The lowest barrel of a crystal furnace needs an inner wall between two stainless flanges of 560 mm bore, 119 mm apart. Vacuum is inside it and cooling water at 3 bar outside, within a jacket of 602 mm bore. An 88.9 mm exhaust pipe enters at the front, 59 mm above the lower flange. A 28 mm relief port enters 165° round from it, anticlockwise seen from above, at 59.5 mm. The inside meets argon and silicon monoxide dust and is wiped clean between runs. Twenty walls a year.

Vacuum and water add up to 4 bar from outside. The weak place is the exhaust opening, which leaves only 30 of the wall's 119 mm.

The hoop load is 0.4 x 286 x 119 = 13.6 kN. In 6 mm 304L those 30 mm carry it with 75 MPa, before counting help from pipe and flanges. A 3 mm wall would reach 150 MPa, too much for soft stainless.

The wall is a plain cylinder, 560 mm inside and 572 outside, so its bore runs on from the flanges and leaves no ledge for dust. A 15 mm water gap remains to the jacket.

At twenty a year it is rolled from plate and seam welded. The two ports are bored after rolling, so they stay round and fit their pipes for welding. Electropolishing makes the inside easy to wipe.

The model, in FreeCAD:

```python
"""Lower wall."""

import math

import FreeCAD as App
import Part
from FreeCAD import Vector

DECK_Z = 1060
PAD_T = 20
FLANGE_T = 22
JACKET_D = 610
BORE = 560
WALL = 6
WALL_D = BORE + 2 * WALL
BASE_Z, BASE_T = DECK_Z + PAD_T, 24
LOWER_Z = BASE_Z + BASE_T
MAIN_Z = 1267
EXHAUST_Z = 1185
EXHAUST_D = 88.9


def drill_at(shape, d, depth, places):
    """Holes along each place's own z, to that depth on both sides of it."""
    holes = [Part.makeCylinder(d / 2, 2 * depth, point - out * depth, out) for point, out in places]
    return shape.cut(holes)


def tube(d, bore, length):
    return Part.makeCylinder(d / 2, length).cut(Part.makeCylinder(bore / 2, length))


def radial(r, angle, z):
    """A place on a round wall, its z pointing outward."""
    a = math.radians(angle)
    out = Vector(math.cos(a), math.sin(a), 0)
    return out * r + Vector(0, 0, z), out


LOWER_H = MAIN_Z - LOWER_Z - 2 * FLANGE_T
EXHAUST_PORT = radial(JACKET_D / 2, -90, EXHAUST_Z - LOWER_Z - FLANGE_T)
FURNACE_RELIEF_PORT = radial(JACKET_D / 2, 75, LOWER_H / 2)
KF = {16: (30, 17.2, 20), 25: (40, 26.2, 28)}  # ISO 2861: outside, recess, tube

p = tube(WALL_D, BORE, LOWER_H)
p = drill_at(p, EXHAUST_D, 40, [EXHAUST_PORT])
p = drill_at(p, KF[25][2], 40, [FURNACE_RELIEF_PORT])

result = p
Part.show(result)
```
